A panel is wanted to close the hull round the water outlet at a pool cleaner's nose. Datum: the wall on which the nozzle seats, at the jet's axis; w points outward, v up.

The hull's window is 130 mm wide at v −40 (R18 corners) and 176 at v 34 (R1.5). Its face runs from w 51 at v −44 to w 36 at v 34, curved to R440 in plan; at mid-height of the window's sides the hull swells about 2 mm beyond that. The nozzle is 45.2 long. At its end its outside lies 3.6 beyond an outline through (±37.5, −20) R5 and (±20, 20) R7, and it widens by 0.7° toward the wall. Its ears, 2.5 thick on the wall, have 3.2 mm holes at (±42, −3). Screws 2.9 × 9.5 go through these from behind, their heads in 5.9 mm holes in the wall; two more, through a shelf of the hull, hold the nozzle's feet.

A trim 1.8 thick clips over the panel's edge, with tabs 4 × 1.4 and 0.6 barbs at (±77, 14) and (±67, −18), and 2.2 mm pegs at (±25, −35). The hull's skirt meets pool walls first, so knocks are light. Sun, chlorine; 30,000 yearly.

With only light knocks to take, the panel is an ASA moulding, 2.6 mm thick at its rim, 2.4 in the dish's floor and up to 3.4 in the dish's slanted sides, drawn along the jet so that window edge, nozzle hole and slots all form without slides.

It carries no fixings to the hull. Two 5.8 mm bosses reach back to the nozzle's ears, and screws through the ears make nozzle and panel one unit. Nothing shows from outside, and the panel is centred on the nozzle, where a crooked gap would be seen. The nozzle's hole has 0.2 mm of play and the same draft; the outer edge keeps 0.3 mm from the window.

The middle is a dish whose floor lies 21 mm in front of the wall, with a flared collar round the nozzle. The rim is sunk 0.8 mm behind the R440 face, so in the middle the trim stands about 1 mm proud of the hull; at mid-height of the sides, where the hull swells, it lies about 1 mm below. Four slots, 4.4 × 2.2 mm, pass the trim's tabs with their barbs. Two 2.4 mm holes take its pegs, which keep the barbs from sliding free.

The part in build123d (millimetres):

```python
"""Nose surround. x runs across, z up, and the jet leaves toward -y.
The brief's datum lies at (0, -100.8, 110): w = -y - 100.8, v = z - 110."""

import functools
import math
from build123d import *

PANEL = 2.6  # thickness of the rim
GAP = 0.3  # between mouldings
DRAFT, LEAST_DRAFT = math.tan(math.radians(0.7)), math.tan(math.radians(0.52))
BOSS_D = 6.4
PILOT_D = 2.3
UP = (0, 0, 1)
BULKHEAD_Y = 100.8  # the wall on which the nozzle seats is at y = -BULKHEAD_Y
AXIS_Z = 110
MOUTH_Y = 146
NOSE_FACE = ((-152, 66), (-137, 144), 440)
NOSE_WINDOW = [(65, 70, 18), (88, 144, 1.5)]
NOSE_DISH, NOSE_FLOOR, NOSE_FLOOR_Y = [(57.5, 80, 10), (78, 139, 3)], [(48, 82.5, 7), (51, 137, 7)], -122
NOSE_SINK = 0.8
NOSE_PEG = (25, 75)
COLLAR = [(46.5, 83, 8), (26, 135.8, 9)]  # flare round the nozzle's root
NOSE_TABS = [(77, 124), (67, 92)]
TAB = (1.4, 4, 0.6)
NOZZLE_SCREW_X = 42
NOZZLE_SCREW_Z = 107
EAR = 2.5
MOUTH, MOUTH_RIM = [(37.5, -20, 5), (20, 20, 7)], 3.6  # about the jet's axis


def slab(x0, x1, y0, y1, z0, z1):
    return Solid.make_box(x1 - x0, y1 - y0, z1 - z0, Plane((x0, y0, z0)))


def post(at, d, length, way=UP, draft=DRAFT):
    """A round post, d across at its start, that widens along way."""
    return Solid.make_cone(d / 2, d / 2 + length * draft, length, Plane(at, z_dir=way))


def pair(shape):
    return [shape, shape.mirror(Plane.YZ)]


def both(half):
    """The corners of a right half, and of its mirror image."""
    return [*half, *[(-c[0], *c[1:]) for c in half[::-1] if c[0]]]


def outline(corners, place, grow=0.0):
    """A closed wire through corners (u, v, radius), anticlockwise, grown outward; place(u, v) sets it in space."""
    bends = []
    for before, (u, v, radius), after in zip(corners[-1:] + corners, corners, corners[1:] + corners[:1]):
        come, go = (Vector(u, v) - Vector(*before[:2])).normalized(), (Vector(*after[:2]) - Vector(u, v)).normalized()
        turn = math.atan2(come.cross(go).Z, come.dot(go))
        out = Vector(come.Y + go.Y, -come.X - go.X).normalized()
        corner, hand = Vector(u, v) + out * (grow / math.cos(turn / 2)), math.copysign(1, turn)
        r = max(radius + hand * grow, 0.4) if radius else 0
        leg, rise = r * math.tan(abs(turn) / 2), r / math.cos(turn / 2) - r
        bends.append([corner - come * leg, corner - out * (hand * rise), corner + go * leg] if r else [corner])
    edges = []
    for bend, following in zip(bends, bends[1:] + bends[:1]):
        if len(bend) == 3:
            edges.append(Edge.make_three_point_arc(*[place(p.X, p.Y) for p in bend]))
        a, middle, b = [Vector(place(p.X, p.Y)) for p in (bend[-1], (bend[-1] + following[0]) / 2, following[0])]
        edges.append(Edge.make_line(a, b) if (a + b - middle * 2).length < 1e-6 else Edge.make_spline([a, middle, b]))
    return Wire(edges)


def level(axis, at):
    """Sets (u, v) on the plane square to that axis: (y, z) for x, (x, z) for y, (x, y) for z."""
    return {"x": lambda u, v: (at, u, v), "y": lambda u, v: (u, at, v), "z": lambda u, v: (u, v, at)}[axis]


def prism(corners, axis, start, end, grow=0.0, draft=0.0):
    """An outline drawn along an axis; with draft it widens from start to end."""
    first = outline(corners, level(axis, start), grow)
    if draft:
        return Solid.make_loft([first, outline(corners, level(axis, end), grow + draft * abs(end - start))], ruled=True)
    return Solid.extrude(Face(first), Vector(level(axis, end - start)(0, 0)))


def pilot(at, length, way=UP, d=PILOT_D):
    """The hole for a thread-forming screw, from its mouth inward."""
    return post(at, d + 0.08, length, way, -LEAST_DRAFT)


def screw_boss(at, length, way=UP, d=BOSS_D, hole=PILOT_D):
    return post(at, d, length, way).cut(pilot(at, length, way, hole))


def behind(face, depth):
    """All that lies depth or more behind the nose's leaning, curved face."""
    low, high, radius = Vector(0, *face[0]), Vector(0, *face[1]), face[2]
    slant = (high - low).normalized()
    inward = slant.cross(Vector(1, 0, 0)) * -math.copysign(1, low.Y)
    return Solid.make_cylinder(radius - depth, 320, Plane(low + inward * radius - slant * 140, x_dir=(1, 0, 0), z_dir=slant))


def upon(face, depth):
    """Sets (x, z) on that face, depth behind it."""
    (y0, z0), (y1, z1), radius = face
    lean = math.atan2(abs(y1 - y0), z1 - z0)
    sunk = lambda x: (radius - math.sqrt((radius - depth) ** 2 - x * x)) / math.cos(lean)
    return lambda x, z: (x, y0 + (y1 - y0) * (z - z0) / (z1 - z0) - math.copysign(1, y0) * sunk(x), z)


def about_axis(half):
    return both([(x, AXIS_Z + z, r) for x, z, r in half])


def tab_slots(tabs, way):
    thick, wide, barb = TAB
    return [slot for x, z in tabs for slot in pair(slab(x - wide / 2 - 0.2, x + wide / 2 + 0.2, *sorted((way * 105, way * 170)), z - 0.1, z + thick + barb + 0.1))]


def outlet_bosses(way):
    """From the nozzle's ears to the surround."""
    return [screw_boss((x, way * (BULKHEAD_Y + EAR), NOZZLE_SCREW_Z), 40, (0, way, 0), 5.8) for x in (-NOZZLE_SCREW_X, NOZZLE_SCREW_X)]


def trim_pegs(at, face, depth, play=0.0):
    """They locate a trim, so that its barbs stay caught."""
    return pair(post(upon(face, depth + PANEL + 1.5)(*at), 2.2 + play, 8, (0, math.copysign(1, face[0][0]), 0)))


def nozzle_hole(way):
    return prism(about_axis(MOUTH), "y", way * MOUTH_Y, way * BULKHEAD_Y, MOUTH_RIM + 0.2, DRAFT)


def nose_dish(wall):
    rim, floor = both(NOSE_DISH), both(NOSE_FLOOR)
    sections = [outline(rim, level("y", -175), wall), outline(rim, upon(NOSE_FACE, wall), wall), outline(floor, level("y", NOSE_FLOOR_Y + wall), wall)]
    return Solid.make_loft(sections, ruled=True)


def collar(place, way):
    """The flare round a nozzle; place(depth) is the face on which it stands. It runs on to both sides, to be trimmed."""
    root, neck, grow = both(COLLAR), about_axis(MOUTH), MOUTH_RIM + 2
    return Solid.make_loft([outline(root, level("y", way * 95)), outline(root, place(0.3)), outline(neck, place(-3.3), grow), outline(neck, level("y", way * 175), grow)], ruled=True)


@functools.cache
def make_nose_surround():
    with BuildPart() as room:
        add(behind(NOSE_FACE, NOSE_SINK + PANEL) & slab(-100, 100, -180, -95, 60, 160))
        add([nose_dish(PANEL - 0.2), *outlet_bosses(-1)], mode=Mode.SUBTRACT)
    with BuildPart() as surround:
        add(prism(both(NOSE_WINDOW), "y", -BULKHEAD_Y - 1, -175, -GAP))
        add(behind(NOSE_FACE, NOSE_SINK), mode=Mode.INTERSECT)
        add([nose_dish(0), room.part], mode=Mode.SUBTRACT)
        add(collar(lambda depth: level("y", NOSE_FLOOR_Y + depth), -1) & slab(-60, 60, NOSE_FLOOR_Y - 3, NOSE_FLOOR_Y + 1, 70, 150))
        add([nozzle_hole(-1), *tab_slots(NOSE_TABS, -1), *trim_pegs(NOSE_PEG, NOSE_FACE, NOSE_SINK, 0.2)], mode=Mode.SUBTRACT)
    return surround.part


result = make_nose_surround()
```
